This is the load-bearing half of the tall handle by which a robotic pool cleaner is lifted out full of water: 250 N upward at the grip, 125 N at each pivot. Sizes are from the pivot axis and the robot's middle. Brackets face outward at ±178 mm, with 8 mm pins whose clips sit at ±182.8 and a 0.5 mm wave washer on each. On an M5 screw 42 mm below each pivot, a knob must be able to lock any lean up to 25 degrees against a pad at ±178.5; slackened, the handle folds 96.5 degrees either way. Hollow caps with foam floats close the arms from outside, held by panels with bosses at ±203, 71 and 154 mm up. A grip cover has its bosses at ±30, 198 mm up. Expect sun and chlorinated water. 5,000 a year.

Strength at the grip governs, so the frame is glass-filled nylon, moulded in one piece. It is fed at one shoulder, so that no weld line crosses the grip. It forms an open channel with 3 mm walls that faces outward, where caps and floats go in.

Each arm ends in a lobe 4.3 mm thick. The pin presses on it with 125 / (8 × 4.3) = 3.6 MPa, and 0.5 mm is left for the wave washer, which gives light friction.

Under each lobe hangs a tail, a sector 3 mm thick that spreads 25 degrees each way. The knob clamps it at any lean in that range. Its radius of 38.8 mm clears the M5 screw by 0.7 mm, so the handle can fold past it.

Ribs 2.3 to 2.5 mm thick at the channel's floor, and 1.6 to 1.9 mm at the tip, run on beyond the seam and locate the caps with 0.12 mm of play. Screws enter from the inner face: countersunk in the arms, at the bottom of bores about 5 mm deep (lower) and 23 mm deep (upper), and in bores 6 mm deep under the grip. The two lower arm bosses run on past the seam to ±203; cut off at the seam, at ±202.2, they would miss the panels' bosses by 0.8 mm. The two grip bosses run on past it too, to 198 mm up; the seam lies there at about 197.7 mm, 0.3 mm short of the cover's. The 250 N lift is to be tested with the nylon wet.

CAD program (FreeCAD, mm):

```python
"""Handle frame. The arms are drilled and countersunk after moulding."""

import math
import FreeCAD as App
import Part
from FreeCAD import Vector

WALL = 3
PIN_DRAFT = 0.7
SEAM = 0.3
HALVES = (App.Placement(), App.Placement(Vector(0, 0, 0), App.Rotation(Vector(0, 0, 1), 180)))
SIDES = [half * App.Placement(Vector(0, 0, 0), App.Rotation(Vector(1, 1, 1), 120)) for half in HALVES]  # right and left, z outward
ST35 = (3.5, 6.6, 2.9, 2.8, 4)
CLEAR = 4
HANDLE_ROWS = [(182, -22, 0, 2, 4.5, 10.5), (183.5, -11, 0, 3, 8.5, 13), (186, 3, 0, 6, 12, 15), (193, 18, 0, 10, 14.5, 15.5), (199, 38, 0, 11, 18, 16.5),
               (202, 64, 0, 11, 21, 18), (203, 100, 3, 16, 23, 21), (203.5, 138, 14, 24, 25, 24.5), (205, 166, 30, 34, 27.5, 28), (206, 185, 39, 45, 28.5, 31),
               (204, 201, 46, 54, 29, 34), (193, 208, 53, 52, 32, 37), (171, 210, 64, 43, 35, 38.5), (140, 210, 80, 35, 35, 38), (111, 205, 90, 27, 34.5, 34.5),
               (85, 199, 90, 19, 30, 29.5), (57, 197, 90, 15, 19.5, 24), (24, 198, 90, 14, 15.5, 20.5)]
FRAME_FULL, CAP_FULL = 1, 0.3  # how square the sections are
GRIP_Z = 198
ARM_SCREWS, ARM_SEAT_X, ARM_JOINT_X = (71, 154), 196, 203
GRIP_SCREW_X, GRIP_SEAT_Z, SINK_D, SUNK_HEAD, HANDLE_BOSS_D = 30, 190, 7.5, 7, 11
ARM_RIBS, TOP_RIB, RIB_T, RIB_PLAY = [(45, 206), (128, 210)], (100, 209), 2.6, 0.12  # place and tip of the ribs that locate the caps
CLEAT_X, CLEAT_Z, CLEAT = 97, 184, (30, 34, 8)
LOBE_X, LOBE_T, LOBE_R, WAVE_WASHER = 178.5, 4.3, 13, (8.4, 16, 0.5)
TAIL_R, TAIL_T, TAIL_SPREAD = 38.8, 3, 25  # the knobs clamp the handle's tails at any lean up to 25 degrees
PIVOT_D = 8
KNOB_X = LOBE_X + TAIL_T


def slope(degrees):
    return math.tan(math.radians(degrees))


def polar(r, degrees):
    return Vector(r * math.cos(math.radians(degrees)), r * math.sin(math.radians(degrees)), 0)


def pos(x, y):
    return App.Placement(Vector(x, y, 0), App.Rotation())


def placed(at, shape):
    return shape.transformed(at.toMatrix())


def half_section(*points):
    """The section (r, z) of a round piece."""
    corners = [Vector(r, 0, z) for r, z in points]
    return Part.Face(Part.makePolygon(corners + corners[:1]))


def turned(section):
    return section.revolve(Vector(0, 0, 0), Vector(0, 0, 1), 360)


def peg(d, start, end, draft=PIN_DRAFT):
    """A boss or core pin along z: d across at start, and narrower by its draft at end."""
    base, way, length = Vector(0, 0, start), Vector(0, 0, 1 if end > start else -1), abs(end - start)
    if draft:
        return Part.makeCone(d / 2, d / 2 - length * slope(draft), length, base, way)
    return Part.makeCylinder(d / 2, length, base, way)


def rib(length, thickness, start, end, draft=PIN_DRAFT):
    """A drafted block along z, its root at start."""
    less = 2 * abs(end - start) * slope(draft)
    ends = [(length, thickness, start), (length - less, thickness - less, end)]
    corners = ((1, 1), (-1, 1), (-1, -1), (1, -1), (1, 1))
    return Part.makeLoft([Part.makePolygon([Vector(a * x / 2, b * y / 2, z) for a, b in corners]) for x, y, z in ends], True, True)


def bezier_edge(poles):
    curve = Part.BezierCurve()
    curve.setPoles(poles)
    return curve.toShape()


def bezier_face(poles):
    surface = Part.BezierSurface()
    surface.increase(len(poles) - 1, len(poles[0]) - 1)
    for u, row in enumerate(poles, 1):
        for v, pole in enumerate(row, 1):
            surface.setPole(u, v, pole)
    return surface.toShape()


def skin(sections, first, last):
    """A smooth loft through sections, from the first to the last named. A section is a Bezier curve, given by its poles; a straight line closes it."""
    sections = [[poles, [poles[-1], poles[0]]] for poles in sections]
    faces = []
    for strip in zip(*sections):
        before_first = [a * 2 - b for a, b in zip(strip[0], strip[1])]
        after_last = [b * 2 - a for a, b in zip(strip[-2], strip[-1])]
        rows = [before_first, *strip, after_last]
        for k in range(first, last):
            poles = []
            for a, b, c, d in zip(*rows[k:k + 4]):
                before, here, after = (b - a).Length, (c - b).Length, (d - c).Length
                poles.append([b, b + (c - a) * (here / (before + here) / 3), c - (d - b) * (here / (here + after) / 3), c])
            faces.append(bezier_face(poles))
    ends = [Part.Face(Part.Wire([bezier_edge(poles) for poles in sections[k]])) for k in (first, last)]
    return Part.Solid(Part.Shell(faces + ends))


def handle_arch(row, way, inset, past):
    """The poles of half a section of the handle, outward (cap, way 1) or inward (frame, way -1) from the seam."""
    x, z, angle, frame, cap, half = row
    depth, full = (cap, CAP_FULL) if way > 0 else (frame, FRAME_FULL)
    out = Vector(polar(way, angle).x, 0, polar(way, angle).y)
    half, depth = half - inset, depth - inset + past
    lean = min(0.27 * depth, 0.34 * half) if way > 0 else 0.1 * min(depth, half)
    shape = [(half, 0), (half - lean, 0.8 + 0.2 * full), ((0.8 + 0.5 * full) * half, 1.2 - 0.1 * full)]
    return [Vector(x, y, z) + out * (h * depth - past) for y, h in shape + [(-y, h) for y, h in shape[::-1]]]


def handle_rows():
    """From the right pivot over to the left one."""
    return HANDLE_ROWS + [(-x, z, 180 - a, *rest) for x, z, a, *rest in HANDLE_ROWS[::-1]]


def handle_body(way, first, last, inset=0):
    """The skin of the frame or a cap between two rows (a negative one counts from the left pivot), or a surface inset from it; rooms reach past the seam."""
    rows = handle_rows()
    return skin([handle_arch(row, way, inset, 1 if inset > 0 else -SEAM / 2) for row in rows], first, last % len(rows))


def handle_screws():
    """Place, top of the boss, seat of the head, and a level outside the frame."""
    return [*[(side * pos(0, z), ARM_JOINT_X, ARM_SEAT_X, 165) for side in SIDES for z in ARM_SCREWS],
            *[(pos(x, 0), GRIP_Z, GRIP_SEAT_Z, 180) for x in (GRIP_SCREW_X, -GRIP_SCREW_X)]]


def cleat_places():
    return [App.Placement(Vector(way * CLEAT_X, 0, CLEAT_Z), App.Rotation(Vector(0, 1, 0), way * 5)) for way in (1, -1)]


def cleat_pockets():
    length, width, height = CLEAT
    return [placed(at, rib(length - WALL, 0.7 * width, height + 1, WALL + 0.5 - height, 8)) for at in cleat_places()]


def handle_tail():
    """The sector under the right pivot that the knob clamps; its inner face is ridged by its draft."""
    corner, relief = polar(TAIL_R, TAIL_SPREAD - 90), TAIL_R * slope(PIN_DRAFT)
    start, end = Vector(LOBE_X, corner.x, corner.y), Vector(LOBE_X, -corner.x, corner.y)
    arc = Part.Arc(start, Vector(LOBE_X, 0, -TAIL_R), end).toShape()
    lines = Part.makePolygon([end, Vector(LOBE_X, 2 - LOBE_R, 0), Vector(LOBE_X, LOBE_R - 2, 0), start])
    sector = Part.Face(Part.Wire([arc] + lines.Edges)).extrude(Vector(TAIL_T, 0, 0))
    ridge = [(LOBE_X, 0), (LOBE_X + relief, TAIL_R), (KNOB_X, TAIL_R), (KNOB_X, -TAIL_R), (LOBE_X + relief, -TAIL_R), (LOBE_X, 0)]
    return sector.common(Part.Face(Part.makePolygon([Vector(x, y, 0) for x, y in ridge])).extrude(Vector(0, 0, -TAIL_R - 1)))


drilled = True

length, width, height = CLEAT
ellipse = Part.Ellipse(Vector(-length / 2, width / 2, 0), Vector(-length / 2, 0, height), Vector(-length / 2, 0, 0))
cleat = Part.Face(Part.Wire([ellipse.toShape()])).extrude(Vector(length, 0, 0))
lobe = half_section((0, LOBE_X), (WAVE_WASHER[1] / 2 - 1, LOBE_X), (LOBE_R, LOBE_X + 0.5), (LOBE_R, LOBE_X + LOBE_T), (0, LOBE_X + LOBE_T))

frame = handle_body(-1, 2, -3).fuse([placed(at, cleat) for at in cleat_places()])
room = handle_body(-1, 1, -2, WALL).fuse(cleat_pockets())
ribs = [*[placed(side * pos(0, z), rib(80, RIB_T, LOBE_X, tip)) for side in SIDES for z, tip in ARM_RIBS],
        *[placed(half * pos(TOP_RIB[0], 0), rib(RIB_T, 80, 170, TOP_RIB[1])) for half in HALVES]]
bosses = [placed(at, peg(HANDLE_BOSS_D, top, end, -PIN_DRAFT)) for at, top, seat, end in handle_screws()]
frame = frame.cut(room.cut(ribs + bosses))
cap_room = handle_body(1, 2, -3, WALL + RIB_PLAY)
frame = frame.fuse([slab.common(cap_room) for slab in ribs])  # the ribs run on into the caps
frame = frame.fuse([placed(at, peg(HANDLE_BOSS_D - 0.5, top, seat, -PIN_DRAFT)) for at, top, seat, end in handle_screws()])  # the bosses run on past the seam to those of the panels and the grip cover
frame = frame.fuse([placed(side, turned(lobe)) for side in SIDES])  # pivot lobes
frame = frame.fuse([placed(half, handle_tail()) for half in HALVES])
frame = frame.removeSplitter()

pivots = [placed(side, peg(PIVOT_D + 0.2, LOBE_X + 6, LOBE_X - 1, 0).fuse(peg(14, LOBE_X + 20, LOBE_X + LOBE_T, 0))) for side in SIDES]
holes = [placed(at, peg(ST35[CLEAR], top + 1, seat).fuse(peg(SINK_D, seat, end, -PIN_DRAFT))) for at, top, seat, end in handle_screws()[4:]]
for at, top, seat, end in handle_screws()[:4]:
    rim, tip = seat - (SINK_D - SUNK_HEAD) / 2, seat + (SUNK_HEAD - ST35[CLEAR]) / 2
    section = half_section((0, end), (SINK_D / 2, end), (SINK_D / 2, rim), (ST35[CLEAR] / 2, tip), (ST35[CLEAR] / 2, top + 1), (0, top + 1))
    holes.append(placed(at, turned(section) if drilled else peg(ST35[CLEAR] - 0.1, top + 1, end)))
frame = frame.cut(pivots + holes)

result = frame.removeSplitter()
Part.show(result)
```
